Design the piece that lifts a fuse out of its clips by finger. Datum: pole's middle, back of housing; x across, y along, z up, in mm. The fuse is 38 long and 10.3 across. Shut, its middle is at (y, z) (2.7, 34.5), sloping 10° down toward +y. Clip jaws grip both caps from the sides. The piece turns 55° on 3 mm stubs at (9.5, 46.5), 2.8 long, on walls at x ±7. Open, it meets a stop at (-3.8, 25.3), facing 65° below +y, while a finger pulls 100 N. Ramps outside x ±4.6 crest 9.9 from the pivot at +20.3° and -21.5°, to hold it open and shut. The housing's top, z 55, is open from y -20 to 15. Its side walls, 2 thick, are notched from y -9 to 0 down to z 52.75, for the handle's root, which stops there when shut. Toward -y its inside curves round the pivot at a radius of 30.5. Open, the fuse must come out by hand; shut, no finger may reach it. A cross pin links the next pole's piece. 400,000 a year, up to 70 °C.

The pull at the stop decides the material: 100 N at 32.6 mm from the pivot becomes 155 N at the toe, whose lever is 21 mm. I mould the whole carrier in PA6-GF30 V0, parted in its middle plane, with one side core for the fuse's pocket.

The pocket is 10.6 mm across for the 10.3 mm cap, with a belled mouth, and leaves 5.5 mm of cap standing out for the fingers. The spine is only 8.4 mm wide, so the jaws reach the caps at both sides. A sleeve round the fuse's middle lengthens the path from fuse to clips when open.

A hood under the handle closes the housing over the outer cap. The handle tapers from 2.8 to 1.8 mm, and its round root takes the cross pin. A finger tapering from 1.5 to 0.85 mm, to even out the strain, carries a 1.6 mm bar that the ramps bend by 0.9 mm.

CAD program (CadQuery, mm):

```python
"""Carrier."""

import cadquery as cq
from math import atan, cos, degrees, radians, sin, tan

POLE = 18
TOP = 55
SIDE, DRAFT, PLAY = 2, 0.6, 0.2
WALL = 1.6
RIB = 1.3
HALF = POLE / 2
INSIDE = POLE / 2 - SIDE
SLOPE = tan(radians(DRAFT))
FUSE_L = 38
FUSE_AT, FUSE_SLOPE = (2.7, 34.5), 10  # so deep that both caps have left their clips before one rises to the rim
CARRIER_END, HANDLE_TOP, HANDLE_TIP, TIP_R = 14, 58.9, -21, 0.9
ROOT_Y, ROOT_R, HANDLE_T = -5.8, 3.1, 2.9
ROOT = (ROOT_Y, HANDLE_TOP - ROOT_R)
CORE_HOLES, CORE_DEPTH = [(-9.3, 57.5, 1.2), (-15.3, 57.7, 1)], 2.5  # the smaller hole is 1 across for its core pin
PIVOT = (9.5, 46.5)
STUB_D = 3
HUB_D = 5.8
WEB = 0.9
BORE_D, SPINE_W, SPINE_H, SPINE_U = 10.6, 8.4, 13.6, (-13.5, 20.3)  # the outer cap stands 5.5 out of the pocket
BELLY_R, BELL, BELL_L = 6.6, 0.35, 1  # the pocket's mouth is belled for the step of the cap
SLEEVE_R, SLEEVE_U = 6.7, (-4, 13)  # with the carrier open, the sleeve makes the way from the fuse to either clip 8 long
BLEND_V, BLEND_R, BLEND_ANGLE = 3, 4, 20  # the sleeve's end runs out into the pocket's roof
GUIDE_R = 30.5  # the curved wall that pushes the fuse home
HOOD_SLOPE, HOOD_L, GUSSET_L = 28.5, 20, 11  # the hood closes the housing over the outer cap
TOE = 2
DETENT_R, DETENT_ANGLE, DETENT_D, FINGER_T, FINGER_L, FINGER_LEAN = 10, 25, 1.6, (1.5, 0.85), 12.4, 8  # the finger tapers, for even strain
PIN_D = 3
PIN_L = 16
PIN_GRIP = 0.03


def on_fuse(u, v):
    """The (y, z) of a point u along the fuse and v above its axis."""
    return toward(toward(FUSE_AT, u, -FUSE_SLOPE), v, 90 - FUSE_SLOPE)


def toward(start, length, angle):
    """The point that lies length from start, at angle from the first axis."""
    return start[0] + length * cos(radians(angle)), start[1] + length * sin(radians(angle))


def across(x):
    """The plane of the side view, at x."""
    return cq.Workplane("YZ", origin=(x, 0, 0))


def side(at=(0, 0), angle=0):
    """The side view's middle plane, with its origin moved to a point and turned."""
    return across(0).transformed(rotate=(0, 0, angle), offset=(at[0], at[1], 0))


def patch(plane, a0, a1, b0, b1):
    """A rectangle between limits, on a workplane."""
    return plane.moveTo((a0 + a1) / 2, (b0 + b1) / 2).rect(abs(a1 - a0), abs(b1 - b0))


FUSE_PLANE = cq.Plane(origin=(0, *FUSE_AT), xDir=(1, 0, 0), normal=(0, -cos(radians(FUSE_SLOPE)), sin(radians(FUSE_SLOPE))))
TOE_U, TOE_V = SPINE_U[1] - TOE, -SPINE_H / 2 - TOE
DETENT, HOOD_ROOT = toward(PIVOT, DETENT_R, DETENT_ANGLE), (ROOT_Y, TOP - WALL)


def fuse_bore(length):
    """The pocket for the fuse, from its floor outward, with a belled mouth."""
    r, mouth = BORE_D / 2, FUSE_L / 2 - SPINE_U[0]
    profile = [(0, 0), (r, 0), (r + (mouth - BELL_L) * SLOPE, mouth - BELL_L), (r + mouth * SLOPE + BELL, mouth),
               (r + length * SLOPE + BELL, length), (0, length)]
    return (
        across(0)
        .polyline([on_fuse(FUSE_L / 2 - along, out) for out, along in profile])
        .close()
        .revolve(360, on_fuse(0, 0), on_fuse(1, 0))
    )


def sleeve():
    """The sleeve round the middle of the fuse, before it is bored."""
    mouth, (front, back) = SPINE_U[0] + BELL_L, SLEEVE_U
    tube = cq.Workplane(FUSE_PLANE).workplane(offset=-back).circle(SLEEVE_R).extrude(back - mouth)
    window = (  # window for the upper jaws
        across(-HALF)
        .polyline([on_fuse(mouth, -HALF), on_fuse(front, -HALF), on_fuse(front, BLEND_V),
                   on_fuse(mouth, BLEND_V + (front - mouth) * tan(radians(BLEND_ANGLE)))])
        .close()
        .extrude(POLE)
        .edges(cq.selectors.NearestToPointSelector((0, *on_fuse(front, BLEND_V))))
        .fillet(BLEND_R)
    )
    return tube.cut(window)


tip = (HANDLE_TIP + TIP_R, HANDLE_TOP - TIP_R)
roof = SPINE_H / 2

# spine, which passes between the jaws
carrier = patch(side(FUSE_AT, -FUSE_SLOPE), *SPINE_U, -roof, roof).extrude(SPINE_W / 2, taper=DRAFT)

# its underside is round, to stand clear of the upper jaws when open
belly = (
    cq.Workplane(FUSE_PLANE)
    .workplane(offset=-FUSE_L)
    .moveTo(-HALF, 0)
    .lineTo(-BELLY_R, 0)
    .threePointArc((0, -BELLY_R), (BELLY_R, 0))
    .lineTo(HALF, 0)
    .lineTo(HALF, -HALF)
    .lineTo(-HALF, -HALF)
    .close()
    .extrude(2 * FUSE_L)
)
carrier = carrier.cut(belly)

# handle: its upper outline, then the undersides of its tip and root
handle_w = HALF - PLAY / 2
lean = degrees(atan((HANDLE_T + 0.2 - 2 * TIP_R) / (ROOT_Y - tip[0])))
handle = (
    side()
    .moveTo(*toward(tip, TIP_R, 225))
    .threePointArc(toward(tip, TIP_R, 150), (tip[0], HANDLE_TOP))
    .lineTo(ROOT_Y, HANDLE_TOP)
    .threePointArc(toward(ROOT, ROOT_R, 45), (ROOT_Y + ROOT_R, ROOT[1]))
    .lineTo(ROOT_Y, HANDLE_TOP - HANDLE_T - 0.2)
    .lineTo(*toward(tip, TIP_R * cos(radians(lean)), -90 - lean))
    .close()
    .extrude(handle_w, taper=DRAFT)
)
for centre, r, rise in [(tip, TIP_R, 0), (ROOT, ROOT_R, ROOT_R / 2)]:
    underside = (
        side(centre)
        .circle(r)
        .extrude(handle_w, taper=DRAFT)
        .intersect(patch(across(-1).center(*centre), -2 * r, 2 * r, -2 * r, rise).extrude(POLE))
    )
    handle = handle.union(underside)
carrier = carrier.union(handle)

# hood, face plate and hub
hood = (
    patch(side(HOOD_ROOT, HOOD_SLOPE), -HOOD_L, 0, 0, RIB)
    .extrude(INSIDE - PLAY, taper=DRAFT)
    .intersect(side(PIVOT).circle(GUIDE_R - 2 * PLAY).extrude(INSIDE - PLAY, taper=DRAFT))
)
hub = side(PIVOT).circle(HUB_D / 2).extrude(INSIDE - PLAY, taper=DRAFT)
plate = (
    side()
    .moveTo(*HOOD_ROOT)
    .lineTo(CARRIER_END, TOP - WALL)
    .lineTo(CARRIER_END, TOP - 0.6)
    .tangentArcPoint((CARRIER_END - 0.6, TOP), relative=False)
    .lineTo(ROOT_Y, TOP)
    .close()
    .extrude(INSIDE - PLAY, taper=DRAFT)
)
carrier = carrier.union(hood).union(plate).union(hub)

# toe, two posts and the detent's finger
finger = side(DETENT, FINGER_LEAN).polyline([
    (-FINGER_T[1] / 2, 0), (-FINGER_T[0] / 2, -FINGER_L - 0.5), (FINGER_T[0] / 2, -FINGER_L - 0.5), (FINGER_T[1] / 2, 0),
]).close()
for outline in (
    patch(side(FUSE_AT, -FUSE_SLOPE), TOE_U, SPINE_U[1], TOE_V, 0),
    patch(side(), ROOT_Y - WALL / 2, ROOT_Y + WALL / 2, FUSE_AT[1] + roof, TOP - WALL / 2),
    patch(side(), PIVOT[0] - WALL / 2, PIVOT[0] + WALL / 2, FUSE_AT[1], TOP - WALL / 2),
    finger,
):
    carrier = carrier.union(outline.extrude(SPINE_W / 2, taper=DRAFT))

# web, with the gusset of the hood
web = (
    side()
    .polyline([on_fuse(SPINE_U[0] + BELL_L, roof - 0.5), (PIVOT[0], FUSE_AT[1]), (PIVOT[0], TOP - WALL / 2), (ROOT_Y, TOP - WALL / 2),
               toward((ROOT_Y, TOP - WALL / 2), -GUSSET_L, HOOD_SLOPE)])
    .close()
    .extrude(WEB / 2)
)
carrier = carrier.union(web)

# detent
carrier = carrier.union(side(DETENT).circle(DETENT_D / 2).extrude(INSIDE - 2 * PLAY, taper=DRAFT))

# bore for the stub
carrier = carrier.cut(side(PIVOT).circle((STUB_D + PLAY) / 2 - INSIDE * SLOPE / 2).extrude(INSIDE, taper=-DRAFT))

# hole for the handle pin
carrier = carrier.cut(across(HALF).center(*ROOT).circle((PIN_D - PIN_GRIP) / 2).extrude(-PIN_L / 2 - 0.1))
for y, z, d in CORE_HOLES:
    carrier = carrier.cut(across(HALF).center(y, z).circle(d / 2).extrude(-CORE_DEPTH))

carrier = carrier.mirror("YZ", union=True).union(sleeve()).cut(fuse_bore(FUSE_L))

result = carrier
```
